Lower hull half of a flooding model submarine, ten a year, in pool water. Datum: nose tip, centre line, thrust line (x, y, z, mm).

- Outside: given hull lines, x 55–425; cover seam z 5.
- Nose and tail spigots: 6 long, 1.5 under the skin; tail screws M2 at (414.5, ±16.1, 0).
- Wings droop 18° from y ±22, z −2; dowels 1.5, x 256/274.
- Lift-out cylinder: 40 diameter, x 175–355, axis z 7; 10-wide boss in front; 2 mm pin below at x 352.5; strap at x 290; pushes forward with up to 22 N.
- Pump: M2 at (390, ±18.5, 0) and (405, ±15, 0), 16 N and 11 N per pair; hood 23.4 wide enters at x 360–376, z −13.3. It draws 0.32 l/s, without air from the vented room.
- Grille 0.5 thick at x 224; keel weight 28 × 12 × 4; five trim weights 13 × 5 × 5; 0.8 aerial wire.

So many seats inside a freely curved skin, for ten boats a year, point to one piece of sintered PA12. The skin is 0.9 mm, and the seats grow out of it.

The 40 mm cylinder lies in two saddles. The 2 mm pin, glued into a post under the rear saddle, takes the 22 N. A 2 mm rib ahead keeps the cylinder's front cap in, and is notched for the boss. Two horns with pegs hold the strap.

A 0.9 mm roof at z −13.3, with an end wall behind the hood's window, parts the pump's suction from the vented room. Twelve slots of 16 × 2 mm feed the duct: 374 mm², or 0.86 m/s at 0.32 l/s even without the scoop. Separate slots flood the room above.

Screws would strip nylon when the pump is taken out often. Solid ledges 7 mm deep therefore carry 3 mm holes, 5.5 mm deep, for metal inserts. Flat beds take the weights, six eyes lead the aerial, and tabs along the seam line up the cover.

The part in CadQuery (millimetres):

```python
"""Lower shell."""

import cadquery as cq
from math import cos, hypot, pi, radians, sin

HULL = [(0, 1, -1, 1), (3, 3, -3, 2.5), (10, 5.5, -6, 5), (20, 8.5, -9, 7.5), (40, 12.5, -12, 11.5), (70, 16, -14, 16), (120, 19.5, -14.5, 23),
        (175, 22.5, -14.5, 28.5), (205, 23.5, -14.5, 29.5), (250, 25, -17.5, 31), (290, 26, -22, 32), (335, 26, -23.5, 32.5), (380, 24, -23, 31),
        (425, 20.5, -20, 28), (440, 19, -18.5, 26), (455, 17, -16.5, 21.5), (475, 13, -12.5, 14), (494, 8.5, -8.5, 8.5)]
FULLNESS, SCOOP_FULLNESS = 2.2, 2.6  # 2 is an ellipse
NOSE_X, TAIL_X, NOZZLE_X, SPLIT_Z = 55, 425, 494, 5  # seams
SKIN = 0.9
WALL = 1  # the aerial's eyes and the seam's tabs
FIT = 0.3
GAP = 0.3
SPIGOT_L, SOCKET_IN = 6, 1.5  # nose and tail spigots: length, depth under the skin
SCOOP = [(195, 17, -25, 4), (225, 17, -25.5, 4), (260, 17.5, -26, 4), (300, 16, -24.5, 4), (345, 10, -19, 4)]
MOUTH_X, MOUTH_Z, MOUTH_RAKE = 220, -25, 45
WING_Y, WING_Z, WING_DROOP = 22, -2, 18
WING_ROOT = [(-5, 180, 312, 13), (0, 203, 307, 8), (3, 217, 306, 5), (6, 228, 308, 4)]
WING_DOWEL_X, WING_DOWEL, WING_RIB = (256, 274), (1.5, 16), (4, 16.5, -10, 1.5)  # rib: thickness, inner edge, foot, top
TRAILING_EDGE = 0.8
SADDLE_X, SADDLE_T, REAR_SADDLE, STOP_X, STOP_T = 222, 2, (28, 7), 172.4, 2
GRILLE_T, GRILLE_W, GRILLE_R, GRILLE_BOTTOM, GRILLE_RIM = 0.5, 30, 11.5, -24, 1.2
ROOF_Z, WINDOW_X = -13.3, 360  # the intake duct's roof, and its window under the pump's hood
SLOT_W, SLOT_PITCH = 2, 4
INTAKE_X, INTAKE_L, INTAKE_SLOTS = (341, 366), 16, 6
FLOOD_X, FLOOD_Y, FLOOD_L = (75, 105, 388, 404), 5.5, 12
TAB_X, TAB_L, TAB_H = (150, 245, 330, 395), 5, 2.5
LUG_X = 414.5
LUG_Y = 16.1
LEDGE_H = 7
STRAP_X, STRAP_D, STRAP_R, STRAP_WRAP, STRAP_PEG, PEG_D, PEG_HEAD, HORN_W = 290, 1.8, 19.9, 60, 8.5, 2.4, 4, 8
LOCATING_PIN, LOCATING_DEPTH, LOCATING_POST = (2, 10), 4.5, 5
KEEL_WEIGHT, KEEL_X, KEEL_Z = (28, 12, 4), 231, -23.6
TRIM_WEIGHT = (13, 5, 5)
TRIM_BED, TRIM_Z = (64, 170), -12.6
INSERT_D = 3
INSERT_HOLE = 5.5
CYL_END = 355
CYL_Z = 7
TUBE_D = 40
REAR_FLANGE = 5
VENT_BOSS = (10, 8)
LOCATING_X = CYL_END - REAR_FLANGE / 2
IMPELLER_X = 380
TIP_GAP = 0.4
BOWL_X = IMPELLER_X - TIP_GAP
COVER_T = 2
EAR_D = 6
HOOD_R = 11.7
COVER_X = BOWL_X - COVER_T
WINDOW_END = COVER_X - GAP - SKIN
FEET = [(390, 18.5), (405, 15)]
AERIAL_BOSS_DROP = 13
AERIAL_EYE, AERIAL_EYE_T, AERIAL_Z, AERIAL_OFF = 1.6, 2, 2, 1  # the wet run: its eyes, its height, and how far it stands off the skin
AERIAL_EYES = [(120, -1), (72, -1), (72, 1), (120, 1), (168, 1), (232, 1)]  # station and side, in the order of threading
AFT = (False, True, False)
SIDES = (1, -1)


def faired(rows, x):
    """The row at x, on curves that pass through the given rows and never overshoot them."""
    k = min(max(sum(row[0] <= x for row in rows) - 1, 0), len(rows) - 2)
    step = rows[k + 1][0] - rows[k][0]
    t = (x - rows[k][0]) / step

    def slope(i, c):
        p, q = ((rows[j + 1][c] - rows[j][c]) / (rows[j + 1][0] - rows[j][0]) for j in (max(i - 1, 0), min(i, len(rows) - 2)))
        return 2 * p * q / (p + q) if p * q > 0 else 0

    return [(1 + 2 * t) * (1 - t) ** 2 * rows[k][c] + t * (1 - t) ** 2 * step * slope(k, c) + t * t * (3 - 2 * t) * rows[k + 1][c] + t * t * (t - 1) * step * slope(k + 1, c)
            for c in range(1, len(rows[0]))]


def station(x, inset=0, rows=HULL):
    """Half beam, keel and back at x, so far under the skin."""
    here, ahead, behind = faired(rows, x), faired(rows, x - 0.5), faired(rows, x + 0.5)
    return [v + way * inset * hypot(1, b - a) for v, a, b, way in zip(here, ahead, behind, (-1, 1, -1))]


def beam_at(x, z, inset=0):
    """Half beam of the hull at height z."""
    beam, keel, back = station(x, inset)
    return beam * (1 - abs((2 * z - keel - back) / (back - keel)) ** FULLNESS) ** (1 / FULLNESS)


def frame(x, beam, keel, back, fullness=FULLNESS):
    """A closed section across the hull; it turns round toward the nozzle."""
    fullness = 2 + (fullness - 2) * min(1, (NOZZLE_X - x) / 30)
    turns = [k * pi / 8 for k in range(16)]
    radii = [(abs(sin(t)) ** fullness + abs(cos(t)) ** fullness) ** (-1 / fullness) for t in turns]
    points = [cq.Vector(x, beam * r * sin(t), (keel + back) / 2 - (back - keel) / 2 * r * cos(t)) for t, r in zip(turns, radii)]
    tangents = [(points[k - 15] - points[k - 1]) * (2 / 3) - (points[k - 14] - points[k - 2]) * (1 / 12) for k in range(16)]  # port and starboard alike
    return cq.Wire.assembleEdges([cq.Edge.makeSpline(points, tangents, periodic=True, parameters=list(range(17)), scale=False)])


def spaced(start, end, count):
    return [start + (end - start) * k / count for k in range(count + 1)]


def skin(start, end, inset=0, step=14):
    """The hull's body between two stations."""
    return cq.Workplane(obj=cq.Solid.makeLoft([frame(x, *station(x, inset)) for x in spaced(start, end, round((end - start) / step))]))


def scoop(inset=0):
    return cq.Workplane(obj=cq.Solid.makeLoft([frame(x, *station(x, inset, SCOOP), SCOOP_FULLNESS) for x in spaced(SCOOP[0][0], SCOOP[-1][0], 6)]))


def foil(rows):
    """A wing or fin along +Y through symmetric sections."""
    shape = [(1, 0), (0.8, 0.4), (0.55, 0.85), (0.33, 1), (0.15, 0.85), (0.04, 0.5)]  # share of chord, share of thickness
    sections = []
    for span in (rows[0][0] + (rows[-1][0] - rows[0][0]) * (1 - t ** 1.4) for t in spaced(1, 0, 8)):
        leading, trailing, thick = faired(rows, span)
        upper = [cq.Vector(leading + c * (trailing - leading), span, (t * thick + (1 - t) * c * TRAILING_EDGE) / 2) for c, t in shape]
        points = [*upper, cq.Vector(leading, span, 0), *(cq.Vector(p.x, span, -p.z) for p in reversed(upper))]
        sections.append(cq.Wire.assembleEdges([
            cq.Edge.makeSpline(points, parameters=[0, 1, 2.3, 3.5, 4.7, 5.8, 7, 8.2, 9.3, 10.5, 11.7, 13, 14]),
            cq.Edge.makeLine(points[-1], points[0]),
        ]))
    return cq.Solid.makeLoft(sections)


def wing_place(side, x=0):
    return cq.Location((x, side * WING_Y, WING_Z), (1, 0, 0), -WING_DROOP if side > 0 else 180 + WING_DROOP)


def strap_point(along, out=0):
    """A point of the strap's straight leg (y, z): along it from where it leaves the tube, and out from its inner face."""
    a, r = radians(STRAP_WRAP), STRAP_R + out
    return r * sin(a) + along * cos(a), CYL_Z + r * cos(a) - along * sin(a)


def aerial_y(x):
    """How far off the centre line the aerial runs along the lower shell."""
    return beam_at(x, AERIAL_Z, SKIN) - AERIAL_OFF


def block(x, z, length, width, height):
    """A box aft of x and above z, astride the centre line."""
    return cq.Workplane(origin=(x, 0, z)).box(length, width, height, centered=AFT)


LEDGES = [(x, side * y) for x, y in (*FEET, (LUG_X, LUG_Y)) for side in SIDES]

behind_grille = SADDLE_X + SADDLE_T + GRILLE_T + GAP
tube = cq.Workplane("YZ", origin=(0, 0, CYL_Z)).circle(TUBE_D / 2).extrude(TAIL_X)

# intake scoop with its raked mouth
mouth = cq.Plane(origin=(MOUTH_X, 0, MOUTH_Z), xDir=(0, 1, 0), normal=(cos(radians(MOUTH_RAKE)), 0, sin(radians(MOUTH_RAKE))))
shell = skin(NOSE_X, TAIL_X).union(scoop().intersect(cq.Workplane(mouth).rect(600, 600).extrude(300)))
wing_root = foil(WING_ROOT)
for side in SIDES:
    shell = shell.union(wing_root.moved(wing_place(side)))

# the flooded room; what is taken from it stands as a rib
hull_ahead = cq.Solid.extrudeLinear(frame(SADDLE_X, *station(SADDLE_X, -0.4)), [], cq.Vector(-SADDLE_X, 0, 0))
room = skin(NOSE_X - 1, TAIL_X + 1, SKIN).union(scoop(SKIN).cut(hull_ahead))
for x in (NOSE_X - 1, TAIL_X - SPIGOT_L):  # sockets for nose and tail cone
    room = room.cut(block(x, -35, SPIGOT_L + 1, 60, 70))
room = room.cut(block(STOP_X, -30, STOP_T, 60, 30))  # keeps the front cap in

# its notch takes the cap's boss, and sets the gland at the bottom
notch_w = VENT_BOSS[0] + 4 * GAP
room = room.union(
    cq.Workplane("YZ", origin=(STOP_X, 0, CYL_Z - AERIAL_BOSS_DROP / 2))
    .slot2D(AERIAL_BOSS_DROP + notch_w, notch_w, 90)
    .extrude(STOP_T)
)

for x, side in AERIAL_EYES:  # eyes for the aerial
    room = room.cut(
        cq.Workplane("YZ", origin=(x, side * (aerial_y(x) + AERIAL_EYE), AERIAL_Z))
        .slot2D(3 * AERIAL_EYE + 2 * WALL, AERIAL_EYE + 2 * WALL)
        .moveTo(-side * AERIAL_EYE, 0)
        .circle(AERIAL_EYE / 2)
        .extrude(AERIAL_EYE_T / 2, both=True)
    )

# front saddle, which frames the grille
grille_opening = (
    cq.Workplane("YZ", origin=(SADDLE_X, 0, GRILLE_BOTTOM + GRILLE_W / 2))
    .rect(GRILLE_W - 2 * GRILLE_RIM, GRILLE_W - 2 * GRILLE_RIM)
    .extrude(SADDLE_T)
    .edges("|X")
    .fillet(GRILLE_R - GRILLE_RIM)
    .cut(block(SADDLE_X - 1, ROOF_Z - GRILLE_RIM, SADDLE_T + 2, 2 * GRILLE_W, GRILLE_W))
)
room = room.cut(block(SADDLE_X, -32, SADDLE_T, 60, 30).cut(tube).cut(grille_opening))

# the intake duct's roof parts the pump's suction from the vented room above
room = room.cut(block(SADDLE_X, ROOF_Z - SKIN, WINDOW_END + SKIN - SADDLE_X, 60, SKIN))
room = room.cut(block(WINDOW_END, ROOF_Z - 15, SKIN, 60, 15))  # the duct's end wall
room = room.cut(block(LOCATING_X - REAR_FLANGE / 2, ROOF_Z, REAR_FLANGE, *REAR_SADDLE).cut(tube))  # rear saddle
room = room.cut(cq.Workplane(origin=(LOCATING_X, 0, ROOF_Z)).circle(LOCATING_POST / 2).extrude(-15))  # post for the locating pin

# ribs behind the wings' dowels
room = room.cut(
    cq.Workplane(origin=(0, 0, WING_RIB[2]))
    .pushPoints([(x, side * (WING_RIB[1] + 30) / 2) for x in WING_DOWEL_X for side in SIDES])
    .box(WING_RIB[0], 30 - WING_RIB[1], WING_RIB[3] - WING_RIB[2], centered=(True, True, False))
    .cut(cq.Workplane("YZ", origin=(0, 0, CYL_Z)).circle(TUBE_D / 2 + 2 * GAP).extrude(TAIL_X))
)

# roots of the strap's horns
room = room.cut(
    cq.Workplane()
    .pushPoints([(STRAP_X, side * (TUBE_D / 2 + GAP + 5)) for side in SIDES])
    .box(HORN_W, 10, 30)
)

# ledges for the pump's feet and the tail's lugs
room = room.cut(
    cq.Workplane()
    .pushPoints([(x, y + side * 5) for (x, y), side in zip(LEDGES, 3 * SIDES)])
    .slot2D(10 + EAR_D + 0.5, EAR_D + 0.5, 90)
    .extrude(-LEDGE_H)
)

room = room.cut(block(behind_grille, KEEL_Z - 5, KEEL_X + KEEL_WEIGHT[0] + 2 - behind_grille, KEEL_WEIGHT[1] + 1, 5))  # bed for the keel weight
room = room.cut(block(KEEL_X + KEEL_WEIGHT[0], KEEL_Z, 2, KEEL_WEIGHT[1], 1.5))  # its stop
room = room.cut(block(TRIM_BED[0], TRIM_Z - 5, TRIM_BED[1] - TRIM_BED[0], TRIM_WEIGHT[1] + 1, 5))  # bed for the trim weights
room = room.union(block(SADDLE_X, KEEL_Z, SADDLE_T, KEEL_WEIGHT[1] + 2 * GAP, KEEL_WEIGHT[2]))  # the keel weight slides in through the grille's frame
room = room.union(block(SADDLE_X + SADDLE_T, ROOF_Z - SKIN, GRILLE_T + GAP, GRILLE_W + FIT, SKIN))  # slot for the grille
room = room.union(block(WINDOW_X, ROOF_Z - SKIN, WINDOW_END - WINDOW_X, 2 * (HOOD_R + GAP), SKIN))  # window for the pump's hood
shell = shell.cut(room)

for x, way in ((NOSE_X, 1), (TAIL_X, -1)):
    shell = shell.cut(cq.Solid.extrudeLinear(frame(x, *station(x, SOCKET_IN)), [], cq.Vector(way * (SPIGOT_L + 0.5), 0, 0)))
shell = shell.cut(block(0, SPLIT_Z, 500, 100, 50))

for x in TAB_X:  # tabs that line the upper shell up
    face = min(beam_at(x + dx, z, SKIN) for dx in (-TAB_L / 2, TAB_L / 2) for z in (SPLIT_Z, SPLIT_Z + TAB_H)) - 0.15
    tab = (
        cq.Workplane("YZ", origin=(x, 0, 0))
        .polyline([(face - WALL, SPLIT_Z - 2), (face + 0.5, SPLIT_Z - 4), (face + 0.8, SPLIT_Z - 0.3), (face, SPLIT_Z - 0.3), (face, SPLIT_Z + TAB_H - 0.6),
                   (face - 0.3, SPLIT_Z + TAB_H), (face - WALL, SPLIT_Z + TAB_H)])
        .close()
        .extrude(TAB_L / 2, both=True)
    )
    shell = shell.union(tab).union(tab.mirror("XZ"))

# horns for the strap
top, foot = strap_point(STRAP_PEG - 1.8), strap_point(STRAP_PEG + 5)
horn = (
    cq.Workplane("YZ", origin=(STRAP_X, 0, 0))
    .polyline([(TUBE_D / 2 + GAP, top[1]), (TUBE_D / 2 + GAP, SPLIT_Z), (foot[0], SPLIT_Z), foot, top])
    .close()
    .extrude(HORN_W / 2, both=True)
)
shell = shell.union(horn).union(horn.mirror("XZ"))

peg_y, peg_z = strap_point(STRAP_PEG)
peg = (
    cq.Workplane("XZ")
    .polyline([(0, 0), (PEG_D / 2, 0), (PEG_D / 2, STRAP_D), (PEG_HEAD / 2, STRAP_D), (PEG_D / 2, STRAP_D + 0.8), (0, STRAP_D + 0.8)])
    .close()
    .revolve(360, (0, 0), (0, 1))
)
for side in SIDES:
    shell = shell.union(peg.val().moved(cq.Location((STRAP_X, side * peg_y, peg_z), (1, 0, 0), -side * STRAP_WRAP)))

# slots into the duct, which feed the pump before the scoop has ram pressure
shell = shell.cut(
    cq.Workplane(origin=(0, 0, ROOF_Z - 2 * SKIN))
    .pushPoints([(x, SLOT_PITCH * (k - (INTAKE_SLOTS - 1) / 2)) for x in INTAKE_X for k in range(INTAKE_SLOTS)])
    .slot2D(INTAKE_L, SLOT_W)
    .extrude(-15)
)

# flood slots
shell = shell.cut(
    cq.Workplane(origin=(0, 0, -9))
    .pushPoints([(x, side * FLOOD_Y) for x in FLOOD_X for side in SIDES])
    .slot2D(FLOOD_L, SLOT_W)
    .extrude(-15)
)

shell = shell.cut(cq.Workplane().pushPoints(LEDGES).circle(INSERT_D / 2).extrude(-INSERT_HOLE))
shell = shell.cut(
    cq.Workplane(origin=(LOCATING_X, 0, CYL_Z - TUBE_D / 2 - (LOCATING_PIN[1] - LOCATING_DEPTH)))
    .circle((LOCATING_PIN[0] + FIT) / 2)
    .extrude(LOCATING_PIN[1])
)
dowel = cq.Workplane("XZ", origin=(0, WING_ROOT[-1][0], 0)).circle((WING_DOWEL[0] + FIT) / 2).extrude(WING_DOWEL[1] / 2)
for x in WING_DOWEL_X:
    for side in SIDES:
        shell = shell.cut(dowel.val().moved(wing_place(side, x)))

result = shell
```
